A gas strut holds up the nose of our robot's hull on each side. Its upper eye needs something to hang on, standing out from a frame tube. Sixty a year.

Datum: the outer side of the frame tube, which is 22 in diameter with a 1.5 wall and may be cross-drilled 10. The strut's eye is 12 wide with a bore of 12.1, and its middle must be 28 out from the datum, level and square to the tube. The strut's body is 28 thick. The eye swings a few degrees as the tracks follow the ground, and the strut must come off with hand tools.

The strut pushes with up to 85 N; count on 255 N when it knocks against its end. Everything is painted after welding and lives in damp and dirt.

The load stands 28 mm off a thin-walled tube, so the boss has to hold in both walls. Its spigot, 9.9 in diameter and 22 long, goes right through and is welded. At the tube's side, 255 N × 28 mm = 7.1 N m on the spigot's 95 mm³ gives 75 MPa, without counting the weld round the shoulder.

From the tube outward the boss is 20 in diameter as far as 21.75. That shoulder sets the eye's place. The pin beyond is 11.8 in diameter and 12.5 long: 0.5 more than the eye, so a large M6 washer, 18 across, on its end holds the strut without pinching it. An ordinary one is only 12 across and would slip through the eye. An M6 thread 13 deep takes the screw.

The pin is painted with the rest, so it is turned undersize. On a full 12, a coat of 0.06 to 0.1 a side would bring it to 12.12 to 12.2, and the eye's bore is 12.1. From 11.8, held to 0.05 either way, it comes to between 11.87 and 12.05 and goes in. The thread is plugged before painting. The pin is greased when the strut goes on, since the eye may rub through the coat. The screw gets medium thread lock instead, which keeps rust out of the thread and still yields to a hand key.

It is round throughout and is turned from mild steel bar in two set-ups, the pin with its thread first.

The model, in FreeCAD:

```python
"""Strut boss."""

import FreeCAD as App
import Part
from FreeCAD import Vector

PITCH = {2: 0.4, 2.5: 0.45, 3: 0.5, 4: 0.7, 5: 0.8, 6: 1, 8: 1.25, 10: 1.5}
CORE = {3: 2.5, 4: 3.3, 5: 4.2, 6: 5, 8: 6.8, 10: 8.5}
STRUT_Y = 132
STRUT_EYE = 12
STRUT_PIN = 11.8  # before painting; the eye's bore is 12.1
BOSS_D = 20
BOSS_SPIGOT = 9.9
BOSS_THREAD = 13
HOOP_Y = 93
HOOP_D = 22
RAIL_Y = HOOP_Y + HOOP_D / 2


def drill(shape, places, d, depth):
    """Holes that go down from each place."""
    return shape.cut([Part.makeCylinder(d / 2, depth, Vector(*p), Vector(0, 0, -1)) for p in places])


def tap(shape, places, d, depth):
    """Blind threads, drilled three pitches deeper."""
    shape = drill(shape, places, d, depth)
    return drill(shape, places, CORE[d], depth + 3 * PITCH[d])


def turned(profile):
    """The half section (radius, z) of a round piece."""
    points = [Vector(r, 0, z) for r, z in profile]
    return Part.Face(Part.makePolygon(points + points[:1]))


def boss_profile():
    """From the pin's end inward; z = 0 is the frame tube's outer side."""
    shoulder = STRUT_Y - STRUT_EYE / 2 - 0.25 - RAIL_Y
    end = shoulder + STRUT_EYE + 0.5
    return [(STRUT_PIN / 2 - 0.5, end), (STRUT_PIN / 2, end - 0.5), (STRUT_PIN / 2, shoulder), (BOSS_D / 2, shoulder), (BOSS_D / 2, 0), (BOSS_SPIGOT / 2, 0), (BOSS_SPIGOT / 2, -HOOP_D)]


profile = boss_profile()
section = turned([(0, profile[0][1]), *profile, (0, profile[-1][1])])
boss = section.revolve(Vector(0, 0, 0), Vector(0, 0, 1), 360)
boss = tap(boss, [(0, 0, profile[0][1])], 6, BOSS_THREAD)

result = boss
Part.show(result)
```
